- Closes the seam between the front and rear covers of a robot's base.
- Datum: the covers' lower edge, on the centre line.
- Both covers end in flat flanges, 9 mm wide and 2 mm apart. Their outer outline is 158 mm from the centre line at 0, and 165 from 73 mm up to the flat roof at 170. Corner radii: 6, 40 and 22 mm.
- Underneath, the covers are open in the middle, up to 118.4 mm from the centre line on each side. On each side a foam strip on the chassis wall has its free face 120 mm from the centre line; the seam must close against it.
- Rain and dust, IP54. The front cover comes off for each battery change; it lifts straight up, and has 4 mm of play forwards once its screws are out.
- Five a year.

The seam faces the sky, so I want no joint in the roof. The seal is one piece of self-adhesive closed-cell foam, laser-cut to the flanges' shape, and stays on one cover when the other comes off.

It is 3 mm thick, and the 2 mm gap squeezes it by a third. The band is 8 mm wide and starts 1 mm inside the covers' outline, so it stays out of sight and nothing outside rubs it. The front cover's flange would scrape along it, so that cover must be lifted and lowered 2 mm forward of its place, where it clears the foam by 1 mm, and pushed back once it is down. At the bottom it turns inwards under both sides and ends 117.4 mm from the centre line. Ends at 119 mm would reach 1 mm into the chassis strip's free foam, but the covers' own edges press the strip back further, to 118.4 mm. Such ends would stop 0.6 mm short of those edges and could leave a small hole on each side. So the seal runs 1 mm past the covers' edges, and its ends press into the strip.

The part in CadQuery (millimetres):

```python
"""Seam seal. Foam between the flanges of the two covers; its ends press into the foam strips on the chassis wall.

y points up, and the covers' lower edge lies at y = 222; z runs through the foam's thickness.
"""

import cadquery as cq

GASKET_THICK, GASKET_GAP, GASKET_WIDE = 3, 2, 8  # closed-cell foam, which its gap squeezes by a third
TRAY_HALF = 115
COVER_Z = 222
COVER_HALF = 165
COVER_TOP = 392
COVER_CREASE = 295
FRONT_ROWS = [(y, sill, side, side, COVER_Z, COVER_CREASE, top, 22) for y, sill, side, top in (
    (GASKET_GAP / 2, 158, COVER_HALF, COVER_TOP), (60, 158, COVER_HALF, COVER_TOP), (105, 158, COVER_HALF, 389), (150, 158, COVER_HALF, 379), (190, 158, COVER_HALF, 367), (215, 136, 163, 359), (277, 130, 140, 340))]
SEAM_FLANGE = 9
COVER_OPEN = TRAY_HALF + 3.4  # to the covers' lower edges, which press the chassis strips back


def cover_outline(row, inset):
    y, sill, crease, roof, low, mid, top, radius = row
    half = [(sill - inset, low + inset), (crease - inset, mid), (roof - inset, top - inset)]
    low_radius, mid_radius, top_radius = [max(r - inset, 2) for r in (6, 40, radius)]
    return (
        cq.Sketch()
        .polygon([*half, *((-x, z) for x, z in reversed(half)), half[0]])
        .vertices("not (<Y or >Y)").fillet(mid_radius).reset()
        .vertices("<Y").fillet(low_radius).reset()
        .vertices(">Y").fillet(top_radius).reset()
    )


seal = (
    cq.Workplane("XY")
    .placeSketch(cover_outline(FRONT_ROWS[0], SEAM_FLANGE - GASKET_WIDE))
    .extrude(GASKET_THICK)
    .cut(
        cq.Workplane("XY")
        .placeSketch(cover_outline(FRONT_ROWS[0], SEAM_FLANGE))
        .extrude(GASKET_THICK)
    )
    .cut(
        cq.Workplane("XY", origin=(0, COVER_Z, 0))
        .rect(2 * (COVER_OPEN - 1), 4 * SEAM_FLANGE)  # the ends stand 1 mm past the covers' edges
        .extrude(GASKET_THICK)
    )
)

result = seal
```
